The refrigerant bottle at the side of a car's condenser is an extruded aluminium tube, open at its foot. Close that end for good; 100,000 a year.

Take the bottle's lower end face as datum. The bore is 21.5 mm and is opened to 24.5 mm at the end, as deep as your part needs. The edge of the lowest side port is 10.5 mm in and has to stay free. Nothing may stand out below the end face, as the condenser is handled on it. The outside of the bottle is 31 mm across.

The refrigerant reaches 30 bar, which pushes outward with about 1,400 N. The whole condenser goes through a brazing furnace near 600 °C after this end is closed, so whatever you use has to survive that.

Since the condenser goes through the furnace anyway, a plain disc brazed into the opened bore costs one press stroke and no extra joining step. I blank it from 3003 sheet clad with braze metal, which brings its own filler.

It is 24.45 mm across, which leaves a gap of about 0.03 mm a side for the braze to draw into. It is 3 mm thick and lies flush with the end face, well clear of the port.

As a plate held at its rim it sees 0.75 x 3 x (12.2 / 3)² = 37 MPa at 30 bar. Brazed 3003 yields at about 40 MPa, so the margin is thin and a burst test has to confirm it. The joint is easier: 1,400 N over 230 mm² of rim is 6 MPa in shear.

The part in CadQuery (millimetres):

```python
"""Receiver cap."""

import cadquery as cq

BRAZE_GAP = 0.05
CAP_T = 3
PLUG_THREAD = 26
PLUG_PITCH = 1.5

TAP_DRILL = PLUG_THREAD - PLUG_PITCH

cap = cq.Workplane("XY").circle((TAP_DRILL - BRAZE_GAP) / 2).extrude(CAP_T)

result = cap
```
